- Horizontal member of the black frame inside the front of a TV console; one at the top and one at the bottom.
- Opening in the case: 1,452 mm wide and 507 mm high, datum at its centre.
- It lies along the solid top or bottom panel, whose grain runs the same way.
- At each end it meets a stile 26 mm wide and 20 mm thick. The stile runs through to the corner in front, and the rear half of its thickness is cut away there.
- Behind the lower rail, leg fixings and a bay floor fill 26 mm above the panel; they must not show.
- Load: devices of up to 10 kg are dragged over the lower one.
- Homes at 30 to 65% humidity.
- 600 a year.

Acacia strip is planed to 26 × 20 mm, cut to length, routed at the ends and painted black, except on the laps and on the long edge against the panel, which stay bare for the glue. The 26 mm height hides what lies behind the lower rail, and the 20 mm thickness matches the stiles.

The grain runs along the rail, as in the panel that it is glued to, so humidity does not shear that long joint.

Each end has a half lap, 26 mm long and 10 mm deep, cut in the front face. The stile covers it, so the joint shows as one clean line. The lap gives 26 × 26 mm of flat glue face, which a butt joint on end grain would not. The rail is 1,451.4 mm long, 0.3 mm short at each end, so it goes in without forcing the sides apart. The same piece serves at top and bottom.

The part in OpenSCAD (millimetres):

```openscad
// Rail, half-lapped at both ends.
//
// The origin is the middle of its rear face, 240.5 mm above or below the centre of the opening.
// X runs along the rail and Z points to the front.

$fn = 96;

WIDTH = 1500;
T = 24;
FIT = 0.3;
RUN_OUT = 10;  // how far an open groove passes the edge
INNER_W = WIDTH - 2 * T;
BORDER = 26;
BORDER_T = 20;

length = INNER_W;
eps = 0.01;

// Half laps, from the shoulder out past the end
x0 = length / 2 - BORDER - FIT;
x1 = length / 2 + RUN_OUT;

module half_lap() {
    translate([x0, -BORDER / 2 - RUN_OUT, BORDER_T / 2])
        cube([x1 - x0, BORDER + 2 * RUN_OUT, BORDER_T / 2 + eps]);
}

difference() {
    translate([-length / 2 + FIT, -BORDER / 2, 0])
        cube([length - 2 * FIT, BORDER, BORDER_T]);

    half_lap();
    mirror([1, 0, 0]) half_lap();
}
```
